A drone's folding arm hinges on an upright shoulder screw between two aluminium ears. The screw's nut should set the hinge's friction and take up end play, without bending the ears. Design the bush for the upper ear that makes this possible.

Take the ear's inner face as zero. The ear is 5.5 mm thick and reamed to 9 mm. The screw's ground shank is 5.97 mm, and its 10 mm head lies above the ear. Below zero comes a nylon washer, 12 mm outside, 6.1 mm bore and 1 mm thick, and then the moving knuckle.

Rotor thrust of 115 N acts 350 mm out. With the ears' middles 44.5 mm apart, the bush passes about 0.9 kN sideways. It works in dust and spray, and gets folded daily. Quantity: 720 a year.

For the nut to set the friction, the screw's head must press on the washer and never on the ear. So the bush slides in the ear and is longer than the ear is thick: 6.1 mm against 5.5. The spare 0.6 mm is the travel for taking up wear.

It is turned from 303 stainless, which cuts freely and stands the spray, then reamed and parted off the bar. The outside is 8.97 mm, 0.03 mm under the ear's bore, so it slides without rattling. The bore is 6 mm for the 5.97 mm shank.

The side load presses on the ear with 900 / (5.5 x 8.97) = 18 MPa, which is low for aluminium. A 0.3 mm chamfer on one outer edge leads the bush into its hole.

The model, in CadQuery:

```python
"""Fold bush. It slides in the upper ear, so that the nut sets the fold's friction and takes up its end play."""

import cadquery as cq

PIVOT_D = 6
BUSH_D, BUSH_L, BUSH_PLAY = 9, 6.1, 0.03


def make_tube(d, bore, length):
    return cq.Workplane("XY").circle(d / 2).circle(bore / 2).extrude(length)


bush = (
    make_tube(BUSH_D - BUSH_PLAY, PIVOT_D, BUSH_L)
    .faces("<Z")
    .edges(cq.selectors.RadiusNthSelector(-1))
    .chamfer(0.3)
)

result = bush
```
